- The front face of a drone's camera: it covers the gap between lens and housing and keeps the lens from shaking.
- Datum: the housing's front shoulder, z = 0, z forward along the lens axis.
- Shoulder: 27.2 mm across.
- Spigot ahead of it: 25.2 mm across, up to z = 3.5, made of two halves, with a 0.4 mm deep groove between z = 0.4 and 1.8.
- Lens nose: 11.6 mm across, its front at z = 6. The lens sees 120°, so nothing may stand ahead of it.
- Must come off by hand for focusing, and hold in flight and hard landings.
- Sun, dust, 0 to 40 °C.
- 20,000 a year.

Coming off by hand yet holding in flight suggests a cap that stretches, so I mould it in black thermoplastic elastomer. It then needs no screws or clips.

It is a cup, 28.6 mm across at the rear and 5.5 mm deep. Its front lies at z = 5.5, half a millimetre behind the lens's front, and stays out of the picture. The skirt fits the 25.2 mm spigot with a wall of about 1.6 mm. Its bore is 25.2 mm, widening to 25.3 mm at the mouth, so once on it doesn't squeeze the two halves; their own screws must hold them together.

Inside the skirt a bead 0.4 mm high springs into the groove. It is low enough to strip off the mould's core, which saves a collapsing core.

The front is 1.6 mm thick, with an 11.3 mm hole. That is 0.3 mm smaller than the lens, so the rubber grips the nose and damps it. A 1.2 mm radius rounds the front edge.

CAD program (build123d, mm):

```python
"""Lens bezel. The black face, a soft cap that is stretched over the halves' spigot and steadies the lens; its front lies on z = 0."""

import math
from build123d import *

DRAFT = 1
WALL = 1.6
BARREL = [(-17.5, 13.6), (3, 14.6), (17, 11.2)]  # along the axis, radius
FACE_Y = -23
BEZEL_D = 28.6
BEZEL_EDGE = 1.2
RING_D = 11.6
SPIGOT_R = 12.6
BEAD = 0.4
BEAD_W = 1.4
BEAD_AT = 0.4
LENS_GRIP = 0.3


def tan(degrees):
    return math.tan(math.radians(degrees))


def turned(profile):
    """A piece turned about z from its half section, (radius, z) corner by corner."""
    with BuildPart() as part:
        with BuildSketch(Plane.XZ):
            Polygon(*profile, align=None)
        revolve(axis=Axis.Z)
    return part.part


def bead():
    """The ring inside the bezel, and its groove in the spigot; z runs back from the face."""
    end = BARREL[0][0] - FACE_Y - BEAD_AT
    return turned([(SPIGOT_R + 0.2, end + 0.3), (SPIGOT_R - BEAD, end - 0.6), (SPIGOT_R - BEAD, end - BEAD_W + BEAD / 2), (SPIGOT_R + 0.2, end - BEAD_W - 0.1)])


r, h, hole = BEZEL_D / 2, BARREL[0][0] - FACE_Y, (RING_D - LENS_GRIP) / 2
with BuildPart() as bezel:
    with BuildSketch(Plane.XZ) as section:
        Polygon((hole, 0), (r - h * tan(DRAFT), 0), (r, h), (SPIGOT_R + 0.05, h), (SPIGOT_R, WALL), (hole, WALL), align=None)
        fillet(section.vertices().group_by(Axis.Y)[0].sort_by(Axis.X)[-1], BEZEL_EDGE)
    revolve(axis=Axis.Z)
    add(bead())

result = bezel.part
```
